The male rotor of a screw compressor must never touch the housing's discharge wall. A roller bearing stops it, and the position of that bearing's outer ring decides where. This part sits behind that ring and sets the position.

- It lies in an 80 mm bore, against a shoulder that reaches in to 71 mm.
- The bearing's outer ring is 80 mm across with 1 mm corners, nominally 2 mm from the shoulder.
- The rotor's least end gap must come out at 0.03 mm on every machine, although housings and bearings vary by more than that.
- A rib on the shaft's bearing ring, 54 mm across, turns beside it.
- Axial load: 15 kN of clamping plus an estimated 4.6 kN of gas thrust.
- The fitter must be able to take it out and correct it by hand.
- Oil at about 80 °C; 3,000 a year.

Only the thickness matters here, so the part is a flat ring: laser cut from C45 and ground on its faces. It is supplied 2.2 mm thick, and nominally 2 mm once ground to fit. Each 0.01 mm ground off moves the bearing toward the rotor and adds 0.01 mm to the least end gap. Grinding can't take gap away, so a ring supplied at 2 mm would fail on every machine where the gap comes out over 0.03 mm. The extra 0.2 mm is there for those. The fitter gauges the gap with a 1.8 mm setting ring in its place, and grinds this one to 1.8 mm plus that gap less 0.03 mm: 2 mm on a nominal machine, with 0.2 mm in hand either way. The ring must never go in unground: at 2.2 mm the stop on a nominal machine would lie 0.17 mm beyond the wall, and the rotor could touch. Correcting a loose ring is far easier than cutting the housing's shoulder to hundredths.

The outside is 79.4 mm, 0.3 mm clear of the bore all round. It drops in and lifts out by hand, and a little offset does no harm because both faces are flat. The 71 mm bore matches the shoulder's inner edge and stays 8.5 mm clear of the turning rib.

Inside the bearing's corner the contact runs from 71 to 78 mm, which is 819 mm². With 19.6 kN on it the pressure is 24 MPa, low for this steel.

The model, in CadQuery:

```python
"""Male spacer."""

import cadquery as cq

NJ208 = (40, 80, 18, 11, 14, 49.5, 54)
SPACER_T, SPACER_PLAY, SHOULDER_H = 2, 0.6, 4.5  # the shim between an NJ's outer ring and the housing's shoulder
SPACER_STOCK = 0.2  # it is supplied so much thicker, and the fitter grinds it to set the rotor's end gap
roller = NJ208

result = (
    cq.Workplane("XY")
    .circle((roller[1] - SPACER_PLAY) / 2)
    .circle(roller[1] / 2 - SHOULDER_H)
    .extrude(SPACER_T + SPACER_STOCK)
)
```
